- Job: the C14 socket of a right-angle mains adapter. It guides the cord's connector, holds three live or earthed pins and keeps fingers off them.
- Datum: floor of the recess, on its centre line.
- Recess by standard: 24 to 24.5 by 16 to 16.5 mm, 16.5 mm deep, two rear corners bevelled.
- Pins are 2 mm thick and 4 mm wide: two at 7 mm either side and 2 mm forward, earth central and 2 mm back. Below the floor each narrows to 2.4 mm from 2.8 to 5.6 mm down, then has a collar 6 mm wide down to 7.6 mm. The outer two pins' collars sit 0.8 mm further back than their blades. Lower down are solder joints, which must stay free.
- Below, it is held by a soft PVC body, moulded on later, that doesn't bond to it. The body's neck is 24.6 mm wide and 15.8 mm from front to back.
- Load: 50 N across the cord, 37.5 mm above the floor, and 50 N along it.
- Pins reach 70 °C. Neighbours sit at 33 mm pitch. 200,000 a year.

Hot pins must stay in place under a snagged cord, which calls for a stiff plastic: PBT with 30% glass, V0, moulded round the pins.

Walls of 2.1 to 2.5 mm and a 2.5 mm floor cool evenly, and give 29 mm of width. The recess has 0.6° of draft and is sized at half its depth, so both floor and mouth stay inside the standard's band.

The PVC won't bond, so a plate of 21 x 12.4 mm hangs under the floor with 2.8 mm of room above it for the body to fill. Three pillars, 8 x 4.4 mm, carry the plate and close round the pins' waists. They are long from front to back, because two slides form the room and pull that way. The plate's upper face slopes to release them.

The snag gives 50 x 40 = 2,000 N mm at the top of the pillars. Less the holes for the pins, which are still 4 mm wide there, the pillars together have about 500 mm⁴, so the stress is 2,000 x 6.1 / 500 = 24 MPa, low for this material.

The part in CadQuery (millimetres):

```python
"""Shroud. z = 0 is the underside of the floor, 2.5 mm below the brief's datum; the front is at -Y."""

from math import copysign, cos, radians, tan
import cadquery as cq

PITCH, EARTH_OFF = 14, 4
POLES = [(-PITCH / 2, -EARTH_OFF / 2), (0, EARTH_OFF / 2), (PITCH / 2, -EARTH_OFF / 2)]
DRAFT = 0.6
RECESS_W, RECESS_H, RECESS_DEEP, RECESS_BEVEL, RECESS_BEVEL_R, RECESS_R = 24.25, 16.3, 16.5, 4.8, 0.8, 2.8
SHROUD_H = 19
SHROUD_WALL = 2.3
RIM_R = 0.8
SMALL_R = 0.5
ANCHOR_W, ANCHOR_D, ANCHOR_T, ANCHOR_R, ANCHOR_DEEP = 21, 12.4, 1.8, 1.5, 4.6
PILLAR_W, PILLAR_D, PILLAR_Y = 4.4, 8, 1.6
FLOOR = SHROUD_H - RECESS_DEEP
PIN_T, PIN_W, PIN_L = 2, 4, 12
NECK_W, NECK_Y, COLLAR_Y, COLLAR_L, PIN_R = 2.4, -2.8, -7.6, 2, 0.25
EYE_W = 6
EYE_X, EARTH_EYE_X = 0.8, 0  # how far the collar sits back from the blade's centre line: outer pins, earth


def six_sided(w, h, bevel, r_bevel, r_square, z):
    """The keyed outline of the coupler, at height z."""
    setback = r_bevel * tan(radians(22.5))
    slant = setback * cos(radians(45))
    half = [
        (w / 2 - r_square, -h / 2),
        (w / 2, -h / 2 + r_square),
        (w / 2, h / 2 - bevel - setback),
        (w / 2 - slant, h / 2 - bevel + slant),
        (w / 2 - bevel + slant, h / 2 - slant),
        (w / 2 - bevel - setback, h / 2),
    ]
    points = half + [(-x, y) for x, y in half[::-1]]
    outline = cq.Workplane("XY", origin=(0, 0, z)).moveTo(*points[-1])
    for line_end, arc_end in zip(points[::2], points[1::2]):
        outline = outline.lineTo(*line_end).tangentArcPoint(arc_end, relative=False)
    return outline.close()


def make_pin(x, y, eye_x):
    """A blade, a waist and a collar that the shroud closes round."""
    def side(s):
        blade, neck, rim, top = s * PIN_W / 2, s * NECK_W / 2, eye_x + s * EYE_W / 2, COLLAR_Y + COLLAR_L
        return [(blade, PIN_L), (blade, NECK_Y), (neck, NECK_Y), (neck, top), (rim, top), (rim, COLLAR_Y)]
    return (
        cq.Workplane("YZ", origin=(x - PIN_T / 2, y, FLOOR))
        .polyline(side(1)[::-1] + side(-1)).close()
        .extrude(PIN_T)
        .edges("|X").fillet(PIN_R)
    )


def recess_outline(out, z=0):
    """The outline that lies so far outside the recess."""
    bevel = RECESS_BEVEL + 2 * out * (1 - cos(radians(45)))
    return six_sided(RECESS_W + 2 * out, RECESS_H + 2 * out, bevel, RECESS_BEVEL_R + out, RECESS_R + out, z)


def shroud_outside():
    return (
        recess_outline(SHROUD_WALL + SHROUD_H / 2 * tan(radians(DRAFT)))
        .extrude(SHROUD_H, taper=DRAFT)
        .faces(">Z").edges().fillet(RIM_R)
        .faces("<Z").edges().fillet(SMALL_R)
    )


def anchor():
    """A plate on three pillars round the pins. The body fills the room over it: 2 N m on the shroud press it with 2 MPa."""
    edge = ANCHOR_D / 2
    plate = (
        cq.Workplane("YZ", origin=(-ANCHOR_W / 2, 0, -ANCHOR_DEEP))
        .polyline([(edge, 0), (edge, ANCHOR_T), (0, ANCHOR_T + edge * tan(radians(2 * DRAFT))), (-edge, ANCHOR_T), (-edge, 0)])
        .close()
        .extrude(ANCHOR_W)
        .edges("|Z").fillet(ANCHOR_R)
    )
    pillars = (
        cq.Workplane("XY")
        .pushPoints([(x, copysign(PILLAR_Y, y)) for x, y in POLES])
        .slot2D(PILLAR_D, PILLAR_W, 90)
        .extrude(ANCHOR_T / 2 - ANCHOR_DEEP)
    )
    return plate.union(pillars)


def make_shroud():
    mouth = recess_outline(RECESS_DEEP / 2 * tan(radians(DRAFT)), SHROUD_H)
    shroud = shroud_outside().cut(mouth.extrude(-RECESS_DEEP, taper=DRAFT))
    floor = shroud.faces("|Z").faces(">Z[-2]").val()
    rim = shroud.faces(">Z").val()
    shroud = shroud.newObject(floor.Edges() + rim.innerWires()[0].Edges()).fillet(SMALL_R)
    shroud = shroud.union(anchor())
    for (x, y), eye_x in zip(POLES, (EYE_X, EARTH_EYE_X, EYE_X)):
        shroud = shroud.cut(make_pin(x, y, eye_x))
    return shroud


result = make_shroud()
```
